Design the arm that carries one rotor motor of a 2 kg drone, 10,000 a year. Take the hull's flat side as x = 0, with x outward, y aft and z up, in mm. The motor's seat is level, at (148.5, -96.4, 92.9). The motor is 31.2 across, with four M2.5 screws on a circle of 18, a 12 mm spigot and a 5 mm wire hole 10.3 from its axis, towards the hull. The hull offers 2 mm screws at (y, z) = (-4, -13.5) and (5.5, -18), and metal ties with 3.4 mm spigots, 0.9 long, at (12, 7.5) and (13.5, -11). A lamp cap closes the underside from 10 below the seat, on two 1.6 mm screws. An aerial stands on the arm's back, 94 from the motor's axis in plan. Seven wires and a coax run inside, out of sight. Thrust reaches 12.3 N upwards, in rain.

Thrust acts 177 mm out in plan, so the root sees 12.3 x 0.177 = 2.2 N m. A closed tube carries that easily and hides the wires. I mould it in one piece in PA6-GF30, on a core that slides out at the root, so the tube is straight and tapers from about 20 mm wide to 15.

The wall is 1.9 mm measured upright, or 1.7 square to the arm. At the root that gives about 6 MPa. There the arm flares to cover all four fixings; their floor is 1.8 mm thick, and deep wells let the driver in.

The motor sits on a 2 mm floor at the end of a round housing 33.2 mm across. All holes for motor and hull are drilled in one jig, which keeps the motor's place and heading true to the root. The seat's height and tilt come from the mould, and are to be measured on the first arms.

A shallow socket on the back takes the aerial. Two 2.4 mm holes, one under the shank and one in the housing, vent the tube and let out part of its water. Alone they wouldn't drain it: the tube falls towards the hull, and the lower hole opens about 35 mm out, some 25 mm above the tube's lowest point, so water that runs past it would stand at the root. A third 2.4 mm hole therefore runs straight down from the tube's floor through the flare at (x, y) = (3, 0.75), where it passes between the screws' wells with 1.5 mm to spare on each side. That is as near the hull as the fixings' 1.8 mm floor allows, and leaves a puddle less than 2 mm deep. It is drilled from below in the same jig.

The part in CadQuery (millimetres):

```python
"""Front left arm."""

import math
import cadquery as cq

UP = (0, 0, 1)
DOWN = (0, 0, -1)
RIGHT = (-1, 0, 0)
SIDES = (1, -1)
CLEAR = 2.3
SMALL_PILOT = 1.3
HALF_WIDTH = 43
ARM_LENGTH = 191.5 - HALF_WIDTH
SWEEP, CREST, DEPTH, FORE, AFT, KEEL = -33, 12, 18, 27, 13, 15
ARM_RISE, ARM_DROP = 26.5, 4.6
ARM_TIP, ARM_ROOT = (7.4, 7.7), (10, 10.6)  # half width and half depth
KEEL_RUN, BLEND_RUN = 45, 34
ARM_WALL = 1.9  # upright
ROOT_LAND = 0.4  # in place of a feather edge
ARM_STATIONS = (ROOT_LAND, 0.9, 1.7, 2.8, 4.3, 6.2, 8.7, 12, 16, 21, 27, 34, 42, 51, 61, 72)
ROOT_SCREWS, ROOT_SEAT = [(-4, -13.5), (5.5, -18)], 1.8
TIE_SCREWS = [(12, 7.5), (13.5, -11)]
TIE_SPIGOT_D = 3.4
ROOT_SINK = 4.1
TIE_SINK = 4.6
ROOT_WELL, ROOT_LINES, DRAIN_X, VENT_D, VENT_DROP = 17, (20, 23), 32, 2.4, 4.5
ROOT_DRAIN, ROOT_DRAIN_DEPTH = (3, 0.75, -24), 17  # from below the front arms' flare into the tube's low end, midway between the root screws' wells
STUB_FROM_MOTOR = 94
NACELLE_D, NACELLE_SEAM, NACELLE_DEPTH, SEAT_T = 33.2, 10, 20, 2
CAP_SCREWS = [(-1, s * 12.3) for s in SIDES]
MOTOR_D = 31.2
MOTOR_SCREWS = [(9 * math.cos(math.radians(a)), 9 * math.sin(math.radians(a))) for a in (60, 120, 240, 300)]  # M2.5 on a circle of 18
SPIGOT_D = 12
LEAD_R = 10.3
LEAD_D = 5


def tan(degrees):
    return math.tan(math.radians(degrees))


def cos(degrees):
    return math.cos(math.radians(degrees))


def sin(degrees):
    return math.sin(math.radians(degrees))


def rect(width, height, radius, at=(0, 0, 0)):
    """A rectangle with round corners."""
    return cq.Sketch().rect(width, height).vertices().fillet(radius).moved(cq.Location(cq.Vector(*at)))


def span(u0, u1, v0, v1, radius, z):
    return rect(abs(u1 - u0), abs(v1 - v0), radius, ((u0 + u1) / 2, (v0 + v1) / 2, z))


def stack(*levels):
    """A straight-sided loft through sketches."""
    return cq.Workplane("XY").placeSketch(*levels).loft(ruled=True).val()


def drilled_hole(at, way, d, depth, countersink=0):
    mouth = [(countersink / 2, 0), (d / 2, (countersink - d) / 2)] if countersink else [(d / 2, 0)]
    hole = (
        cq.Workplane("XZ")
        .polyline([(0, 0), *mouth, (d / 2, depth), (0, depth + 0.3 * d)])
        .close()
        .revolve(360, (0, 0, 0), (0, 1, 0))
    )
    return hole.val().moved(cq.Location(cq.Plane(origin=at, normal=way)))


def oval(x, y0, y1, down, up, centre, shear, full, keel, lean=0.06):
    """A section across X: two arches that meet in a crease at y0 and y1, on a line of that shear through centre."""
    edges = []
    for way, height, fullness in ((1, up, full[0]), (-1, -down, full[1])):
        low, wide = 0.35 + 0.6 * fullness, 0.1 + 0.75 * fullness
        side, high = 1 - lean - 0.3 * (1 - fullness) ** 2, 1.6 - low / 2
        points = []
        for u, v in ((1, 0), (side, low), (wide, high), (-wide, high), (-side, low), (-1, 0)):
            y = (y0 + y1) / 2 + way * u * (y1 - y0) / 2
            if way < 0:
                y += keel * (1 if v == high else 0.9 * (v == low and u > 0))
            points.append(cq.Vector(x, centre.y + y, centre.z + v * height + shear * y))
        edges.append(cq.Edge.makeBezier(points))
    return cq.Wire.assembleEdges(edges)


def spot(place, x=0, y=0, z=0):
    return tuple(round(v, 3) for v in (place * cq.Location(cq.Vector(x, y, z))).toTuple()[0])


def heading(place, x=0, y=0, z=0):
    return tuple(round(a - b, 3) for a, b in zip(spot(place, x, y, z), spot(place)))


def shank_stations(short):
    return [ARM_STATIONS[-1] + (ARM_LENGTH - short - ARM_STATIONS[-1]) * k / 7 for k in range(1, 8)]


def arm_point(x):
    """The centre line of the arm, x out from the hull's side."""
    return cq.Vector(x, x * tan(SWEEP), x * tan(ARM_RISE) / cos(SWEEP))


def flare(x, run=BLEND_RUN):
    return max(1 - math.sqrt(x / run), 0) ** 2


def arm_section(x, wall=0, skin=0):
    """The outside at x, or with wall the bore; skin shrinks the outside evenly."""
    wide, deep = (a + (b - a) * x / ARM_LENGTH - skin for a, b in zip(ARM_ROOT, ARM_TIP))
    wide, deep = (wide - wall * cos(ARM_RISE)) / cos(SWEEP), deep - wall
    out = x + (16 if wall else 0.3 - ROOT_LAND)
    top = CREST * max(1 - x / (3.2 * CREST + 4 * bool(wall)), 0) ** 2 * (0.8 if wall else 1)
    low = flare(out, KEEL_RUN) * (1.2 if wall else 1)
    return oval(x, -wide - FORE * flare(out), wide + AFT * flare(out), deep + DEPTH * low, deep + top,
                arm_point(x), sin(SWEEP) * tan(ARM_RISE), (0.75, 0.8 - 0.6 * low), KEEL * low ** 1.5 * (not wall))


def flare_pocket():
    """Core out the front arms' deep fairing."""
    back = cq.Location(arm_point(3) * -1)
    room = cq.Solid.makeLoft([arm_section(x, skin=ARM_WALL + 0.2).moved(back) for x in (2.2, 3.2, 4.5, 6.2, 8.7, 12, 16)])
    sides = []
    for x in (-2, 20):
        corners = [(-50, 0.03 * x - 6), (-9.2 - 0.03 * x, 0.03 * x - 6), (4 - 0.03 * x, 40), (-50, 40)]
        at = arm_point(x)
        sides.append(cq.Wire.makePolygon([cq.Vector(x, at.y + u, at.z + v) for u, v in corners], close=True))
    return room.intersect(cq.Solid.makeLoft(sides, True))


def nacelle():
    """The round end of an arm, below the motor's seat."""
    seam, foot = (NACELLE_D / 2, -NACELLE_SEAM), (NACELLE_D / 2 - 9, -NACELLE_DEPTH + 1)
    middle = cq.Edge.makeTangentArc(
        cq.Vector(seam[0], 0, seam[1]), cq.Vector(-0.06, 0, -1), cq.Vector(foot[0], 0, foot[1])
    ).positionAt(0.5)
    return (
        cq.Workplane("XZ")
        .moveTo(*seam)
        .threePointArc((middle.x, middle.z), foot)
        .lineTo(0, -NACELLE_DEPTH + 1)
        .lineTo(0, 0)
        .lineTo(MOTOR_D / 2, 0)
        .close()
        .revolve(360, (0, 0, 0), (0, 1, 0))
        .val()
    )


def cap_room():
    """What the tip cap takes from the arm."""
    return (
        cq.Workplane("XZ")
        .polyline([(-27, -30), (30, -30), (30, -NACELLE_SEAM + 0.1), (-11, -NACELLE_SEAM + 0.1), (-19, -16)])
        .close()
        .extrude(20, both=True)
    )


def motor_hollow():
    """The room under the motor."""
    rings = [
        cq.Wire.makeCircle(d / 2, cq.Vector(-(z + NACELLE_SEAM) * tan(ARM_RISE), 0, z), cq.Vector(0, 0, 1))
        for z, d in ((-NACELLE_DEPTH, NACELLE_D - 3.2), (-SEAT_T, NACELLE_D - 3.8))
    ]
    posts = [
        stack(
            span(x - 1.9, x + 1.9, y * 0.86, y * 1.4, 1.7, -NACELLE_SEAM),
            span(x - 6.6, x + 1.9, y * 0.845, y * 1.4, 1.7, -1),
        )
        for x, y in CAP_SCREWS
    ]
    return (
        cq.Workplane(obj=cq.Solid.makeLoft(rings, True))
        .intersect(cq.Solid.makeCone((NACELLE_D - 0.2) / 2, (MOTOR_D - 3.2) / 2, 25, cq.Vector(0, 0, -25)))
        .cut(cq.Workplane("XY").newObject(posts))
        .union(cap_room())
        .val()
    )


def arm_holes(seat):
    """Drilled in one jig, which keeps the motor's holes true to the hull's: start, way, diameter, depth, countersink."""
    holes = [(spot(seat, z=24), DOWN, SPIGOT_D + 0.1, 24.2 + SEAT_T), (spot(seat, -LEAD_R), DOWN, LEAD_D + 0.5, SEAT_T + 0.5)]
    holes += [(spot(seat, x, y), DOWN, 2.9, SEAT_T + 0.5) for x, y in MOTOR_SCREWS]
    holes += [(spot(seat, x, y, 0.1 - NACELLE_SEAM), UP, SMALL_PILOT, 6) for x, y in CAP_SCREWS]
    for places, d, sink in ((ROOT_SCREWS, CLEAR, ROOT_SINK), (TIE_SCREWS, TIE_SPIGOT_D + 0.1, TIE_SINK)):
        holes += [((ROOT_SEAT + ROOT_WELL, y, z), RIGHT, sink, ROOT_WELL) for y, z in places]
        holes += [((ROOT_SEAT, y, z), RIGHT, d, ROOT_SEAT + 0.5, sink) for y, z in places]
    holes.append((ROOT_DRAIN, UP, VENT_D, ROOT_DRAIN_DEPTH))
    holes.append((spot(seat, NACELLE_D / 2, 0, -VENT_DROP), heading(seat, -1), VENT_D, 6))
    return holes


# The motor's seat, with X pointing away from the hull
seat = cq.Location(arm_point(ARM_LENGTH) + cq.Vector(0, 0, ARM_DROP), cq.Vector(0, 0, 1), SWEEP)

# Where the aerial stub and the drain stand, on the arm's slope
slope = cq.Location(cq.Plane(origin=(0, 0, 0), xDir=(cos(ARM_RISE), 0, sin(ARM_RISE)), normal=(-sin(ARM_RISE), 0, cos(ARM_RISE))))
stub_depth = ARM_TIP[1] + (ARM_ROOT[1] - ARM_TIP[1]) * STUB_FROM_MOTOR * cos(SWEEP) / ARM_LENGTH
stub = seat * cq.Location(cq.Vector(-STUB_FROM_MOTOR, 0, stub_depth + 0.3 - ARM_DROP - STUB_FROM_MOTOR * tan(ARM_RISE))) * slope
drain = cq.Location(arm_point(DRAIN_X), cq.Vector(0, 0, 1), SWEEP) * slope

# The outside
shank = cq.Solid.makeLoft([arm_section(x) for x in (*ARM_STATIONS, *shank_stations(4))])
land = cq.Solid.extrudeLinear(cq.Workplane(obj=shank).faces("<X").val(), cq.Vector(-ROOT_LAND, 0, 0))
stub_boss = stack(
    rect(14.6 / cos(ARM_RISE), 8.6, 8.6 * 0.45, (-1.6 * sin(ARM_RISE), 0, -1.6 * cos(ARM_RISE))),
    rect(13 / cos(ARM_RISE), 8, 8 * 0.45),
)
drain_boss = cq.Solid.makeCone(3.5, 3.5 - 2.6 * tan(25), 2.6, cq.Vector(0, 0, -8), cq.Vector(0, 0, -1))

# The inside
bore = cq.Solid.makeLoft([arm_section(x, ARM_WALL) for x in (-3, 0, 3, 6, 9, *ARM_STATIONS[7:], *shank_stations(7))])
bore = bore.cut(cq.Solid.makeCylinder(20, 20, cq.Vector(0, 0, -SEAT_T - 0.3)).moved(seat))
draft = 3.4 * tan(1)
stub_socket = stack(
    rect(9.8 / cos(ARM_RISE), 4.8, 2.1, (0, 0, 0.5)),
    rect(9.8 / cos(ARM_RISE) - 2 * draft, 4.8 - 2 * draft, 2.1 - draft, (0, 0, -2.9)),
)
drain_hole = cq.Solid.makeCone(VENT_D / 2, VENT_D / 2 - 4.5 * tan(1), 4.5, cq.Vector(0, 0, -11))

# two grooves round the root, 0.2 deep, for looks
under_skin = cq.Solid.makeLoft([arm_section(x, skin=0.2) for x in ARM_STATIONS[4:]])
lines = [cq.Solid.makeCylinder(16, 0.5, arm_point(x), arm_point(1)).cut(under_skin) for x in ROOT_LINES]

outside = [land, nacelle().moved(seat), stub_boss.moved(stub), drain_boss.moved(drain)]
inside = [motor_hollow().moved(seat), flare_pocket(), stub_socket.moved(stub), drain_hole.moved(drain), *lines]
holes = [drilled_hole(*hole) for hole in arm_holes(seat)]

result = (
    cq.Workplane(obj=shank)
    .cut(cq.Solid.makeCylinder(20, 20, cq.Vector(0, 0, -1)).moved(seat))
    .union(cq.Workplane("XY").newObject(outside))
    .cut(cq.Workplane(obj=bore))
    .cut(cq.Workplane("XY").newObject(inside))
    .cut(cq.Workplane("XY").newObject(holes))
)
```
